Design the carrier that holds a mower's blade motor and slides up and down by 20 mm each way to set the cutting height. Heights count from the motor's mounting face, at the middle setting. The motor is 57 mm across and 58 high, with an 18 mm pilot 1.4 long, four M4 threads on a 38 mm circle and a 10 mm shaft that points down through a 10 x 16 x 5 lip seal; the disc hub's rim, 23 mm inside, rises round the seal to -7. A fixed guide from 29 to 49 has an 85 mm bore and two opposite keyways, 4.8 wide and out to a radius of 44.4. Three helical tracks, 120 degrees apart between radii of 45 and 49, lift the carrier by 6 mm followers at 87; a ring lies overhead at 115. Below, a guard hangs on four 4.2 mm thread-forming screws on a 67 mm circle. The moving load is 11 N, the dial's torque up to 2.5 N m, and grass juice splashes the underside. 15,000 a year.

The carrier is a deep cup, because a long wall stays in the guide over the whole 40 mm of travel. Its outside grows from 83 to 84.7 mm with the mould's draft and clears the 85 mm bore. It ends at 91, so at the top setting 4 mm remain under the ring.

Two keys stop it from turning. The dial's 2.5 N m puts about 2.5 / (2 x 0.043) = 29 N on each. Three round lugs, 6 mm thick, ride in the tracks. The mould parts through the middle of these lugs, so they need no slides.

Glass-filled PA6 is stiff and bears the motor's warmth. The wall is 2.8 mm, the floor 3. The cup is wider than the motor, which leaves room for the guard's four screw bosses beside it. Under the floor a 21 mm collar holds the lip seal and stands 1 mm inside the hub's rim, so juice meets a labyrinth before the lip.

The part in build123d (millimetres):

```python
"""Motor cup. The motor's mounting face, from which the brief counts heights, lies at z = 69."""

import math
from build123d import *

def around(r, count, start=0):
    """Spots on a circle."""
    return [(r * math.cos(a), r * math.sin(a)) for k in range(count) for a in [math.radians(start + 360 * k / count)]]


DRAFT = 1.0
WALL = 3.0
CORNER, ROOT = WALL / 2, WALL / 4  # radii of the mouldings' inside corners: between walls, and at the roots of ribs and bosses
CUP_R, CUP_Z, CUP_TOP, LUG_Z, LUG_D, LUG_R = 41.5, 66, 160, 156, 6, 49.4
MOTOR_SCREWS = around(19, 4)
GUARD_SCREWS = around(33.5, 4, 45)
SPINDLE_D = 10


def lean(height, draft=DRAFT):
    return abs(height) * math.tan(math.radians(draft))


def peg(d, z0, z1, at=(0, 0), draft=0.6):
    """A boss or cored hole, d across at z0, that tapers toward z1."""
    plane = Plane((at[0], at[1], z0), x_dir=(1, 0, 0), z_dir=(0, 0, z1 - z0))
    if not draft:
        return Solid.make_cylinder(d / 2, abs(z1 - z0), plane)
    return Solid.make_cone(d / 2, d / 2 - lean(z1 - z0, draft), abs(z1 - z0), plane)


def rod(d, z0, z1, at=(0, 0)):
    return peg(d, z0, z1, at, 0)


def footed(d, z0, z1, at=(0, 0), draft=0.6, root=ROOT):
    """A boss like peg, with a round at its root."""
    plane, high, tilt = Plane((at[0], at[1], z0), x_dir=(1, 0, 0), z_dir=(0, 0, z1 - z0)), abs(z1 - z0), math.radians(draft)
    reach = root * math.tan(math.pi / 4 - tilt / 2)
    toe, shin = (d / 2 + reach, 0, 0), (d / 2 - reach * math.sin(tilt), 0, reach * math.cos(tilt))
    sides = Wire.make_polygon([shin, (d / 2 - lean(high, draft), 0, high), (0, 0, high), (0, 0, 0), toe], close=False)
    return plane * Solid.revolve(Face(Wire([*sides.edges(), Edge.make_tangent_arc(toe, (-1, 0, 0), shin)])), 360, Axis.Z)


def outline(corners, radius=0.0, grow=0.0):
    """A counterclockwise polygon, moved outward by grow, with round corners."""
    points, wire = [Vector(*c) for c in corners], []
    for a, b, c in zip(points[-1:] + points, points, points[1:] + points[:1]):
        u, v = (b - a).normalized(), (c - b).normalized()
        p = b + (u + v).cross(Vector(0, 0, 1)) * (grow / (1 + u.dot(v)))
        r = radius + math.copysign(1, u.cross(v).Z) * grow if radius else 0
        back = r * math.tan(math.acos(u.dot(v)) / 2)
        wire.append((p - u * back, p + v * back, u))
    edges = []
    for (start, end, way), (following, _, _) in zip(wire, wire[1:] + wire[:1]):
        edges += [Edge.make_tangent_arc(start, way, end), Edge.make_line(end, following)] if radius else [Edge.make_line(end, following)]
    return Wire(edges)


def block(corners, z0, z1, radius=0.0, grow=0.0, draft=DRAFT):
    """A drafted prism that has its size at z0 and tapers toward z1."""
    if not draft:
        return Solid.extrude(Face(Pos(0, 0, z0) * outline(corners, radius, grow)), (0, 0, z1 - z0))
    return Solid.make_loft([Pos(0, 0, z0) * outline(corners, radius, grow), Pos(0, 0, z1) * outline(corners, radius, grow - lean(z1 - z0, draft))], ruled=True)


def oblong(x0, x1, y0, y1):
    (x0, x1), (y0, y1) = sorted((x0, x1)), sorted((y0, y1))
    return [(x0, y0), (x1, y0), (x1, y1), (x0, y1)]


def turned(profile, axis=Axis.Z):
    """The body of revolution of a profile (radius, height)."""
    return Solid.revolve(Face(Wire.make_polygon([(r, 0, z) for r, z in profile])), 360, axis)


def faces_by_edge(part):
    sides = {}
    for face in part.faces():
        for edge in face.edges():
            sides.setdefault(edge, []).append(face)
    return sides


def creases(part, way, where=None):
    """The sharp inside (-1) or outside (1) edges of a part; where(x, y, z) chooses among them by their middles."""
    found = []
    for edge, faces in faces_by_edge(part).items():
        if len(faces) == 2 and edge.length > 0.01 and (not where or where(*edge @ 0.5)):
            first, second = (face.normal_at(edge @ 0.5) for face in faces)
            if first.get_angle(second) > 30 and way * first.cross(second).dot(edge % 0.5) > 0:
                found.append(edge)
    return found


def inside_corners(builder, where=None):
    return creases(builder.part, -1, where)


LUG_ANGLES = (30, 150, 270)


def keys(grow, z0, z1):
    """The two keys that keep the cup from turning."""
    return block(oblong(-CUP_R - 2.7, CUP_R + 2.7, -2.2, 2.2), z1, z0, grow=grow, draft=-0.6 if grow else 0.55)


floor, wide = CUP_Z + WALL, CUP_R + lean(LUG_Z - CUP_Z, 0.55)
with BuildPart() as p:
    add(turned([(0, CUP_Z - 6), (10.4, CUP_Z - 6), (10.5, CUP_Z), (CUP_R - 0.6, CUP_Z), (CUP_R, CUP_Z + 0.6), (wide, LUG_Z), (wide - 0.1, CUP_TOP), (0, CUP_TOP)]))
    add(keys(0, CUP_Z + 2, LUG_Z))
    add([Solid.make_cylinder(LUG_D / 2, LUG_R - 41, Plane((41, 0, LUG_Z), x_dir=(0, 1, 0), z_dir=(1, 0, 0))).rotate(Axis.Z, a) for a in LUG_ANGLES])
    add(turned([(0, floor), (CUP_R - 2.8, floor), (wide - 2.8, CUP_TOP), (0, CUP_TOP)]), mode=Mode.SUBTRACT)
    fillet(inside_corners(p, lambda x, y, z: z < floor + 0.1 and math.hypot(x, y) < CUP_R - 2 and z > CUP_Z + 1), CORNER)
    fillet(inside_corners(p, lambda x, y, z: z < CUP_Z + 1), ROOT)
    add([footed(8, floor, floor + 10, s) for s in GUARD_SCREWS])
    # the motor's pilot, and the seat of a 10 x 16 x 5 lip seal
    add(turned([(0, CUP_Z - 6), (8.4, CUP_Z - 6), (7.97, CUP_Z - 5.5), (7.97, CUP_Z - 0.5), (SPINDLE_D / 2 + 0.8, CUP_Z - 0.5), (SPINDLE_D / 2 + 0.8, floor - 1.5), (9.05, floor - 1.5), (9.05, floor), (0, floor)]), mode=Mode.SUBTRACT)
    add([rod(4.5, CUP_Z - 1, floor + 1, s) for s in MOTOR_SCREWS] + [peg(3.3, CUP_Z, floor + 8.5, s) for s in GUARD_SCREWS], mode=Mode.SUBTRACT)

result = p.part
```
